- Pulls the tendons of two robotic fingers from one lead screw, each through its own spring.
- Datum: screw axis and the part's front face; x to the right, y up, mm.
- Screw M4 × 0.7; travel 24.1 mm rearward at 12 mm/s. A fixed 2 mm guide rod at (0,5.8) stops rotation.
- Two pull rods, 2.44 mm thick, pass forward at (6.4,3.5) and (-6.4,-3.5). Behind the part each has a compression spring, 8.7 mm outside, 16.3 long as fitted. The spring's front end must seat 1.2 mm behind the datum face, and be free to shorten by 6. Then a 6.4 mm shoulder on the rod stands on the same seat.
- A 2 × 1 mm magnet must face a sensor board at y=10.
- A 14 mm motor lies alongside, axis at (0,-13.5). On the way rearward the springs also pass a lock's housing, 17.8 mm across without its ears, axis at (20,1.5).
- Load: 100 N forward on each rod, held with the motor off.
- Greased, indoors.
- 30 yearly.

This piece is nut, guide and spring seat at once. Phosphor bronze suits the first two, so I mill it all from that.

The two rods lie opposite each other, so equal pulls meet on the screw. One finger alone pulls 7.3 mm off the axis and tries to tilt the nut; I make the thread 7.5 mm long against that. It carries 200 N on nearly eleven turns with about 4 MPa.

A floor 1.2 mm thick seats both springs and, later, the rods' shoulders. Behind it only a slanting web stands at full length, with thread, guide bore and magnet. The 9 mm spring pockets cut into its flanks and are open outward. The rods guide the springs, so closed pockets would only add width.

The floor's lower edge slopes, and clears the motor by 0.5 mm.

Between thread and pocket the wall is 0.8 mm at its thinnest. That is the price of keeping the rods close to the screw. The magnet sits in the top face, at y = 8.

The part in OpenSCAD (millimetres):

```openscad
// Slider. A floor that seats both springs, and a web that holds nut, guide and magnet. The pockets are open outward: the rods guide the springs.

$fn = 96;
eps = 0.01;

MAGNET_D = 2;
MAGNET_T = 1;
SCREW_D = 4;
ROD_X = 6.4;  // the rods lie opposite each other, on a slant that takes their springs past the lock and the motor
ROD_Z = 3.5;
RODS = [[ROD_X, ROD_Z], [-ROD_X, -ROD_Z]];
GUIDE = [0, 5.8];
GUIDE_D = 2;
SLIDER_L = 7.5;
SLIDER_FLOOR = 1.2;
SLIDER_TOP = 8;
SLIDER_MAGNET = [-3.5, 2.3];
ROD_D = 2.5;
SLIDER_SPRING_D = 8.7;
LEAD_IN = 0.3;

side = ROD_X + SLIDER_SPRING_D / 2;

module plan() {
    offset(r = 4) offset(delta = -4)
        polygon([[-side, -9.9], [side, -0.7], [side, SLIDER_TOP], [-6.8, SLIDER_TOP], [-side, 2]]);
}

module web() {
    polygon([[0.3, -7.5], [11.5, -7.5], [3.3, SLIDER_TOP], [-17, SLIDER_TOP]]);
}

module slider_holes() {
    // screw
    translate([0, 0, -eps])
        cylinder(d = SCREW_D, h = SLIDER_L + 2 * eps);

    // guide, with its lead-in
    translate(GUIDE) {
        translate([0, 0, -eps])
            cylinder(d = GUIDE_D + 0.1, h = SLIDER_L + 2 * eps);
        translate([0, 0, SLIDER_L - LEAD_IN])
            cylinder(r1 = (GUIDE_D + 0.1) / 2, r2 = (GUIDE_D + 0.1) / 2 + LEAD_IN + eps, h = LEAD_IN + eps);
    }

    // spring pockets and rods
    for (at = RODS) translate(at) {
        translate([0, 0, SLIDER_FLOOR])
            cylinder(d = SLIDER_SPRING_D + 0.3, h = SLIDER_L - SLIDER_FLOOR + eps);
        translate([0, 0, -eps])
            cylinder(d = ROD_D, h = SLIDER_FLOOR + 2 * eps);
    }
}

module slider_magnet_hole() {
    translate([SLIDER_MAGNET[0], SLIDER_TOP + eps, SLIDER_MAGNET[1]])
        rotate([90, 0, 0])
            cylinder(d = MAGNET_D + 0.05, h = MAGNET_T + eps);
}

difference() {
    union() {
        linear_extrude(SLIDER_L)
            intersection() {
                plan();
                web();
            }
        linear_extrude(SLIDER_FLOOR) plan();
    }
    slider_holes();
    slider_magnet_hole();
}
```
